- Closes the rear of a robot's elbow joint, over the drive electronics.
- Datum: where the housing's rim plane crosses the joint axis; x points to the housing's side port.
- Rim: on a 116 barrel, rising 18° toward +x. A foam gasket 2 thick lies on it and should be squeezed by about a third.
- Four lugs with M3 threads: sunk seats, 6 across, 9.7 above the datum at x 36.6, y ±34.6, and 12.8 below it at x −32.6, y ±34.6.
- Inside: a board 88 across, with plugs up to 27.5 above the datum, and wires round its edge.
- People work beside the arm and may be struck by it: no sharp edges.
- Comes off for service and to reach a brake release. IP54.
- 1,000 a year.

A thin shell with posts and screw wells at four places is a moulding; I take PC-ABS for its toughness. The wall is 2.5 mm.

The mould parts on the slanted rim and opens along the joint axis. All posts and wells run that way with draft, and the side leans 11°, so no slides are needed.

The top lies 34 above the datum, which leaves nearly 3 mm over the plugs. It is slightly domed, with a 10 mm radius at the edge for people's sake. The mouths of the four wells and the rim's outer edge have a radius of 0.5 mm. Without it they would be sharp, and the rim's edge stands proud of the barrel and comes to 61° on the low side. The parting line runs round the widest part of the rim's radius, and at least 1.5 mm of the rim's width still presses the foam. A radius of 0.3 mm round each well's floor lets the mouth run on without a corner, and leaves the screw's head its flat seat.

The posts, not the foam, take the screws' force. They stand on the lugs and stop the rim 1.35 above the housing, so the gasket is squeezed by a third. The screws get 0.2 N m and no more: that is about 330 N each, or 21 MPa in a post's foot of 16 mm². At 1 N m, which an M3 screw would bear, it is over 100 MPa, and PC-ABS yields near 50. A 1.2 mm rib ties each post to the wall. The wells are open to the side, so they form no deep closed pockets. Screws are 20 long toward the port and 40 opposite, because the lugs follow the slant. They are self-sealing, with an O-ring under the head, since water in a screw's hole could pass the post's foot into the joint.

The model, in build123d:

```python
"""Medium cap. The origin lies on the joint axis, 41 below the brief's datum, level with the side port's axis; z points toward the cap's top."""

import math
from functools import cache
from build123d import *

SIZES = dict(
    name=("Large", "Medium", "Small"),
    # housing
    barrel=(150, 116, 86),  # outer diameter
    wall=(4.5, 4, 4),
    front=(82, 60, 54.5),  # origin to the reducer's output face
    port=(91.5, 74, 60.5),  # origin to the port's end face
    blend=(5, 4.5, 8),  # radius between port and barrel
    rim=(63, 41, 28),  # height of the slanted rim on the axis
    slant=(13.5, 18, 24),  # the rim rises toward the port
    rib=(11, 10, 10),  # inner flange that carries the drive
    # cap
    cap_top=(89.5, 75, 61),
    cap_taper=(16, 11, 11),
    cap_crown=(3, 4, 4),
    cap_edge=(9, 10, 10),
    cap_wall=(2.8, 2.5, 2.5),
    cap_circle=(130, 98, 69),  # screws
    cap_shift=(3, 2, 1.5),  # their circle lies toward the port
    cap_screws=((12, 25, 35), (20, 40), (20, 35)),  # length of each pair, from the port's side on
    # socket in each port, spigot on each output: radial screws and a pin under the band
    bore=(136, 104, 76),
    depth=(14, 11, 8),
    mouth=(114, 86, 62),  # opening in the socket's floor
    collar_bore=(106, 82, 57),  # leaves the radial threads blind, so that none passes the O-ring by
    radials=(16, 16, 12),
    radial_m=(5, 4, 3),
    radial_len=(14, 10, 8),
    radial_at=(8, 6.2, 4.4),  # from the socket's end face
    pin_len=(12, 10, 8),
    o_ring=(130, 98, 70),  # its free bore; it is stretched 1.5 to 3 % on its spigot
    # strain wave reducer, hat type with its own crossed roller bearing
    gear=(32, 25, 17),  # frame size: pitch circle in tenths of an inch
    gear_od=(142, 110, 80),
    gear_len=(42, 34, 26.5),
    gear_circle=(132, 102, 74),
    gear_m=(5, 4, 3),
    gear_screw=(45, 40, 35),
    stack_pin=(16, 16, 12),  # clocks reducer, front plate and carrier in the housing
    spline_od=(110, 85, 60),
    spline_w=(14, 10, 6.5),
    spline_circle=(100, 77, 54),
    spline_screws=(16, 16, 12),
    spline_screw=(35, 25, 20),
    cam_w=(14, 11, 8),
    cam_circle=(42.5, 33, 25),
    cam_m=(4, 3, 2.5),
    cam_screw=(16, 12, 10),
    gear_grams=(3100, 1440, 630),
    rated=(281, 140, 35),  # N m at the joint: the lesser of the reducer's average torque and the motor's at 70 % efficiency
    peak=(433, 204, 70),  # N m, the reducer's limit
    speed=(120, 150, 180),  # degrees a second
    # frameless motor
    stator=(115, 85, 60),
    stack=(25, 23, 10),
    winding=(6.5, 5.5, 4.5),  # end windings beyond the stack
    air=(87, 63, 43),  # stator's bore
    hub=(72, 51, 33),  # rotor's bore
    hub_press=(0.07, 0.05, 0.04),  # of the aluminium hub on the steel shaft; it still grips at 100 C
    stator_rim=(2.8, 2.2, 1.8),
    slots=(24, 18, 18),
    poles=(28, 20, 20),
    torque=(4.3, 2.4, 0.5),
    rpm=(2100, 2600, 3300),
    amps=(28, 17, 8.3),  # phase current at the joint's peak torque
    motor_grams=((549, 370, 367), (291, 170, 191), (68, 70, 54)),
    # rotor shaft, bearings and seals (bore, outside, width)
    nose=(35, 26, 20),
    shaft_bore=(31, 23, 17),
    flats=(37, 28, 19),
    ring_seat=(36, 27, 19),
    front_bearing=((50, 65, 7), (40, 52, 7), (30, 37, 4)),
    rear_bearing=((40, 50, 6), (30, 37, 4), (20, 27, 4)),
    wave_sheet=(0.65, 0.55, 0.4),  # strip of the wave washer that preloads the rear bearing
    tube_bearing=((25, 32, 4), (20, 27, 4), (15, 21, 4)),
    motor_seal=((50, 58, 4), (40, 47, 4), (30, 37, 4)),
    nose_seal=((35, 42, 4), (26, 34, 4), (20, 26, 4)),
    tube_bore=(22, 17, 12),
    shaft_groove=(48.8, 39, 29),  # snap rings WR and BR hold the front bearing against the wave generator's thrust
    bore_groove=(66.5, 53.5, 38.2),
    # front plate and motor carrier
    plate=(4, 3.5, 3),
    boss=(72, 58, 40.5),
    pilot_press=(0.07, 0.06, 0.05),  # of the plate in the carrier, H7/s6; its pilot in the flexspline has no play (H7/js6), and the reducer's screws draw it home
    flange=(4.5, 4, 3),
    lead_slot=((24, 9), (15.5, 6), (15.5, 6)),  # passes the motor's plug
    # spring-applied brake
    brake=(94, 68, 48),
    brake_len=(20, 15, 12),
    brake_circle=(84, 60, 40),
    brake_m=(4, 3, 3),
    brake_screw=(25, 20, 14),
    brake_torque=(4, 2, 0.6),  # times the ratio it is 1.4 times the rated torque or more, and under the reducer's limit
    brake_grams=(600, 250, 110),
    brake_watts=(12, 9, 6),
    # the brake's hand release
    yoke=((5, 2), (4, 2), (2.6, 1.5)),  # width and thickness
    fulcrum=(4, 3.5, 3),  # the pivot lies so far behind the toes
    thumb=((12, 5, 31), (10, 4, 20), (8, 3, 23)),  # the thumb piece: width, depth, and height over the brake
    key_side=(343, 208, 208),  # where a key reaches the encoder rings: through the port, or over the rim's low side
    # pillars, which locate the encoder plate and lead the board's heat to the carrier
    pillar=(12, 10, 8),
    pillar_circle=(108, 79, 57),
    # wires: 48 V into the joint and down its cable tube, phases
    bus_wire=(3.2, 3.2, 2.4),
    tube_wire=(3.2, 2.4, 2.4),
    phase_wire=(3, 2, 1.6),
)
SEAM = 1.5  # between the reducer's output face and the next link
SLIDE_RING = 5.6
BAND = 1.5
SLEEVE = 3  # carrier's wall round the stator
WAVE = 1.2  # working height of the wave washers
LIP = 1.3  # behind a bearing
SNAP_GROOVE = 1.6
SNAP_ROOM = 3
ENCODER_ROOM = 9.5
ENCODER_PLATE = 5
SPACER = 6
BOARD = 1.6
GASKET_SET = 1.35
CAP_PROUD = 0.8  # the cap's rim beyond the barrel
CAP_M, CAP_THREAD = 3, 5.5  # cap screws and how far they reach into the housing
CAP_WELL, CAP_POST = 6.4, 5.6
CAP_ROUND, WELL_ROUND = 0.5, 0.3  # radius of the rim's outer edge and the wells' mouths, for people's sake; and round the wells' floors, clear of the screws' heads
DRAFT = 1
CLEAR = {2.5: 2.9, 3: 3.4, 4: 4.5, 5: 5.5, 8: 9}


def tan(degrees):
    return math.tan(math.radians(degrees))


def polar(r, degrees):
    return r * math.cos(math.radians(degrees)), r * math.sin(math.radians(degrees))


def around(count, half_step=False):
    return [(k + half_step / 2) * 360 / count for k in range(count)]


def Sizes(**sizes):
    """A list of named sizes."""
    return type("Sizes", (), sizes)


DRIVE_BOARD = Sizes(name="Drive board", d=100, hole=22, circle=91, notched=(), bridge=(-6, 38, 30, 14), plugs=dict(
    port=("Power connector", 0, 36, -13, 1), tube=("Power connector", 90, -14, 21, 1), motor=("Phase connector", 0, 36, 12, 1),
    port_control=("Control connector", 0, 34, -27.5, 1), tube_control=("Control connector", 90, -13, 37, 1), brake=("Brake connector", 156, 45, 0, 1), encoder=("Signal connector", 252, 45, 0, 1)),
    loop=((0, 30, 22.5), (24, 53, 22.5), (25, 52, 16), (26, 43, 14.5), (27, 37.5, 14.5)), tie=7.4)
ELBOW_BOARD = Sizes(name="Elbow board", d=88, hole=22, circle=79, notched=(1,), bridge=(-2, 31.5, 26, 10), plugs=dict(
    port=("Power connector", 0, 30, -11, 1), tube=("Wrist power connector", 270, 20, 0, -1), motor=("Elbow phase connector", 0, 29, 9.5, 1),
    port_control=("Control connector", 0, 27, -25, 1), tube_control=("Wrist control connector", 225, 17, 0, -1), brake=("Brake connector", 156, 39, 0, 1), encoder=("Signal connector", 204, 39, 0, 1)),
    loop=())
WRIST_BOARD = Sizes(name="Wrist board", d=64, hole=13, circle=57, notched=(2,), bridge=(-2, 24, 18, 7), plugs=dict(
    port=("Wrist power connector", 0, 20, -8.3, 1), tube=("Wrist power connector", 90, -5, 12, 1), motor=("Wrist phase connector", 0, 20, 7, 1),
    port_control=("Wrist control connector", 0, 9, -20.5, 1), tube_control=("Wrist control connector", 90, -6.5, 24, 1), brake=("Brake connector", 156, 27.5, 0, 1), encoder=("Signal connector", 262, 27.5, 0, 1)),
    loop=((0, 22, 15.5), (6, 20, 15.5), (8, 27, 13), (13, 25, 14), (15, 24, 9), (19, 21.5, 9)), tie=5.6)


def joint_sizes(column):
    """One column of the table, with the places along the axis that follow from it."""
    j = Sizes(**{key: row[column] for key, row in SIZES.items()})
    j.seat = j.barrel - 2 * BAND
    j.inner = j.barrel - 2 * j.wall
    j.left_out = ()  # of the ring of radial screws
    j.pitch_circle = j.gear * 2.54
    j.rated_amps = j.amps * j.rated / j.peak
    j.hat_bore = j.spline_od + 4.5
    j.carrier = j.stator + 2 * SLEEVE
    j.tube = j.tube_bearing[0]
    j.reader, j.reader_circle = j.tube + 33, j.tube + 27.5
    j.board = (DRIVE_BOARD, ELBOW_BOARD, WRIST_BOARD)[column]
    j.z_out = -j.front
    j.z_end = j.z_out - SEAM + SLIDE_RING
    j.z_spigot = j.z_out - SEAM - j.depth
    j.z_cam = j.z_out + 0.5 + j.cam_w
    j.z_ring = j.z_out + j.spline_w + 0.5
    j.z_gear = j.z_out + j.gear_len
    j.z_plate = j.z_gear + j.plate
    j.z_seat = j.z_plate + j.flange
    j.z_rib = j.z_seat + j.rib
    j.z_stack = j.z_plate + 1 + j.winding
    j.z_magnets = j.z_stack - 2
    j.z_wall = j.z_stack + j.stack + j.winding + 1.5
    j.z_rear = j.z_wall + j.rear_bearing[2] + WAVE + LIP
    j.z_brake = j.z_rear + j.brake_len
    j.z_reader = j.z_brake + ENCODER_ROOM
    j.z_holder = j.z_reader + BOARD
    j.z_board = j.z_holder + ENCODER_PLATE + SPACER
    j.z_bearing = j.z_plate - SNAP_ROOM - j.front_bearing[2]
    j.z_seal = j.z_bearing - SNAP_GROOVE - 0.6
    j.lead_circle = (j.stator - 2 * j.stator_rim + j.air + 2.6) / 2
    return j


LARGE, MEDIUM, SMALL = JOINTS = [joint_sizes(column) for column in range(3)]
UP = (Align.CENTER, Align.CENTER, Align.MIN)
FAR = 12  # cutting bodies run so far past the ends


def rim_plane(j, above=0):
    along, up = polar(1, j.slant)
    return Plane((0, 0, j.rim), x_dir=(along, 0, up), z_dir=(-up, 0, along)).offset(above)


def cap_screw_places(j):
    """x, y, the floor of the seat in the housing, the floor of the cap's well, and the length of each cap screw."""
    places = []
    for turn, length in zip(around(2 * len(j.cap_screws), True), j.cap_screws + j.cap_screws[::-1]):
        x, y = polar(j.cap_circle / 2, turn)
        floor = round(j.rim + (x + j.cap_shift - 3) * tan(j.slant) - 1.2, 1)
        places.append((x + j.cap_shift, y, floor, floor + length - CAP_THREAD, length))
    return places


@cache
def cap_body(j, inset=0):
    """A cone with a crown, set toward the port so that it meets the slanted rim all round; inset by a wall it is the room inside."""
    r, lean = j.barrel / 2 + CAP_PROUD, tan(j.cap_taper)
    side = r - inset * math.hypot(1, lean)
    top, low = j.cap_top - inset, j.rim - r * tan(j.slant) - FAR
    with BuildPart() as body:
        with BuildSketch(Plane.XZ) as section:
            Polygon((0, low), (side + (j.rim - low) * lean, low), (side - (top + 1 - j.rim) * lean, top + 1), (0, top + 1), align=None)
            dome = r * r / (2 * j.cap_crown) - inset
            with Locations((0, top - dome)):
                Circle(dome, mode=Mode.INTERSECT)
            fillet(section.vertices().filter_by(lambda v: v.X > 1 and v.Y > low + 1), j.cap_edge - inset)
        revolve(axis=Axis.Z)
    return body.part.moved(Pos(r * lean * tan(j.slant), 0, 0))


@cache
def cap_posts(j):
    """Posts that stand on the housing's lugs and set the gasket's squeeze, each tied to the wall by a rib."""
    with BuildPart() as posts:
        for x, y, floor, well, _ in cap_screw_places(j):
            out = Rot(0, 0, math.degrees(math.atan2(y, x)))
            with BuildSketch(Plane(Pos(x, y, floor) * out)):
                with Locations((7.5, 0)):
                    Rectangle(13, 1.2)
            extrude(amount=j.cap_top - floor, taper=-DRAFT / 2)
        split(bisect_by=rim_plane(j, GASKET_SET + 1), keep=Keep.TOP)
        for x, y, _, well, _ in cap_screw_places(j):
            with BuildSketch(Plane(Pos(x, y, well - 2) * Rot(0, 0, math.degrees(math.atan2(y, x))))):
                with Locations((6, 0)):
                    SlotCenterToCenter(12, CAP_WELL + 3.4)
            extrude(amount=j.cap_top - well + 4, taper=-DRAFT)
        split(bisect_by=rim_plane(j, GASKET_SET), keep=Keep.TOP)
        for x, y, floor, well, _ in cap_screw_places(j):
            with Locations((x, y, floor)):
                Cone(CAP_POST / 2, CAP_POST / 2 + (well - floor) * tan(DRAFT * 0.6), well - floor, align=UP)
    return posts.part


@cache
def cap_wells(j):
    """Wells for the screws' heads, open to the cap's side, and the holes under them."""
    with BuildPart() as wells:
        for x, y, floor, well, _ in cap_screw_places(j):
            with BuildSketch(Plane(Pos(x, y, well) * Rot(0, 0, math.degrees(math.atan2(y, x))))):
                with Locations((6, 0)):
                    SlotCenterToCenter(12, CAP_WELL)
            extrude(amount=j.cap_top - well + 1, taper=-DRAFT)
        fillet([e for well in wells.solids() for e in well.edges().group_by(Axis.Z)[0]], WELL_ROUND)
        for x, y, floor, well, _ in cap_screw_places(j):
            with Locations((x, y, floor)):
                Cone(CLEAR[CAP_M] / 2 - 0.05, CLEAR[CAP_M] / 2 - 0.05 + (well - floor) * tan(DRAFT * 0.55), well - floor, align=UP)
    return wells.part


def well_mouths(j, edges):
    """Of these edges, those where the wells break through the cap's outer face."""
    within = cap_body(j, 0.1).solid()
    return [e for e in edges for p in [e @ 0.5]
            if not within.is_inside(p) and any(math.hypot(p.X - x, p.Y - y) < CAP_WELL + 2 for x, y, *_ in cap_screw_places(j))]


j = MEDIUM

with BuildPart() as piece:
    add(cap_body(j))
    split(bisect_by=rim_plane(j, GASKET_SET), keep=Keep.TOP)
    fillet(piece.edges().sort_by(Axis.Z)[0], CAP_ROUND)  # the rim's outer edge
    add(cap_body(j, j.cap_wall), mode=Mode.SUBTRACT)
    add(cap_posts(j) & cap_body(j, 1))
    add(cap_wells(j), mode=Mode.SUBTRACT)
    fillet(well_mouths(j, piece.edges()), CAP_ROUND)

result = piece.part
```
